- Drives the wheel of an electric gripper and must hold it when the power is off: the wheel may never turn the worm.
- Datum: the wheel's axis is y = 0 along the worm, with the rear positive.
- Wheel: 32 right-hand teeth, module 0.6, pressure angle 20 degrees, reduction 32 : 1, 14.8 mm from axis to axis.
- Bearings: 684 (4 mm bore) from y = -8.9 to -4.9; 695 (5 mm bore) from 7.4 to 11.4, which takes 132 N of thrust rearward.
- Driving gear: 3 wide, from y = -13.2, on a 4 mm seat, 0.11 N m.
- Goes in from the rear through a 13 mm bore.
- Someone must be able to turn it from the rear with a hexagon key.
- 3,240 rpm in short strokes, greased.
- 1,000 a year.

Reduction and centre distance leave a pitch diameter of 10.4 mm and a single start. The lead angle is then asin(0.6 / 10.4) = 3.3 degrees, and the worm holds while friction stays above about 0.055. Vibration can lower friction, so this needs a test.

Flanks that slide under load want a hard skin on a tough core: 16MnCr5, turned, case-hardened to 59 HRC and 0.25 mm deep, ground and polished.

The thread is 9.2 mm long and 11.6 across, which leaves 0.7 mm all round in the bore. The rear shoulder, 7.2 mm across, passes the thrust to the 695; the front one takes the lighter load of opening. A flat 0.5 mm deep on the front end keeps the gear from turning.

The rear end has a 2.5 mm hexagon socket, 3 deep. At its corners 1.06 mm of wall remains in the 5 mm journal; a 3 mm key would leave 0.77.

The part in CadQuery (millimetres):

```python
"""Worm. Its z is the brief's y: 0 at the wheel's axis, the rear positive."""

import math
import cadquery as cq

LEAD_IN = 0.3
DRILL_POINT = 140


def spun(points):
    """A solid of revolution about Z through (radius, z) points."""
    return cq.Workplane("XZ").polyline(points).close().revolve(360, (0, 0, 0), (0, 1, 0))


SPUR_W = 3
WORM_M = 0.6
WORM_D = 10.4
WORM_BACKLASH = 0.08
PRESSURE = math.radians(20)
HELIX = math.asin(WORM_M / WORM_D)  # 3.3 degrees: the worm locks itself down to a friction of 0.055
WORM_LEAD = math.pi * WORM_M / math.cos(HELIX)
B684 = (4, 9, 4)
B695 = (5, 13, 4)
WORM_END = (B684[0], 0.5)
GEAR_FACE = -13.2
FRONT_BEARING, REAR_BEARING, WORM_THREAD = -8.9, 7.4, (-4.2, 5)
WORM_TIP_R, WORM_ROOT_R = WORM_D / 2 + WORM_M, WORM_D / 2 - 1.25 * WORM_M
WORM_ROOT_W = WORM_LEAD / 2 + WORM_BACKLASH - 2.5 * WORM_M * math.tan(PRESSURE)
KEY_AF, KEY_DEPTH = 2.5, 3  # socket for opening the jaws by hand

front, rear, shoulder, end = B684[0] / 2, B695[0] / 2, FRONT_BEARING + B684[2], REAR_BEARING + B695[2]
worm_outline = [
    (0, GEAR_FACE), (front - LEAD_IN, GEAR_FACE), (front, GEAR_FACE + LEAD_IN), (front, shoulder),
    (2.75, shoulder), (2.75, WORM_THREAD[0]), (WORM_TIP_R, WORM_THREAD[0]), (WORM_TIP_R, WORM_THREAD[1]),
    (3.6, WORM_THREAD[1]), (3.6, REAR_BEARING), (rear, REAR_BEARING),
    (rear, end - LEAD_IN), (rear - LEAD_IN, end), (0, end),
]
worm = spun(worm_outline)

# thread groove, one turn at a time
root, out = WORM_ROOT_W / 2, WORM_TIP_R + 0.3
wide = root + (out - WORM_ROOT_R) * math.tan(PRESSURE)
turn = (
    cq.Workplane("XZ")
    .polyline([(WORM_ROOT_R, -root), (out, -wide), (out, wide), (WORM_ROOT_R, root)])
    .close()
    .sweep(cq.Wire.makeHelix(WORM_LEAD, WORM_LEAD, WORM_D / 2), isFrenet=True)
)
for k in range(-3, 4):
    worm = worm.cut(turn.translate((0, 0, k * WORM_LEAD)))

# flat for the spur gear
flat = WORM_END[0] / 2 - WORM_END[1]
worm = worm.cut(
    cq.Workplane("XY", origin=(flat, 0, GEAR_FACE))
    .box(WORM_END[0] - flat, 2 * WORM_END[0], SPUR_W, centered=(False, True, False))
)

# pilot of the socket
pilot_r, pilot_floor = KEY_AF / 2, end - KEY_DEPTH - 0.8
pilot_tip = pilot_floor - pilot_r / math.tan(math.radians(DRILL_POINT / 2))
worm = worm.cut(spun([(0, end), (pilot_r, end), (pilot_r, pilot_floor), (0, pilot_tip)]))

# hexagon socket, with corners on the x axis
worm = worm.cut(
    cq.Workplane("XY", origin=(0, 0, end))
    .polygon(6, KEY_AF / math.cos(math.pi / 6))
    .extrude(-KEY_DEPTH)
)

result = worm
```
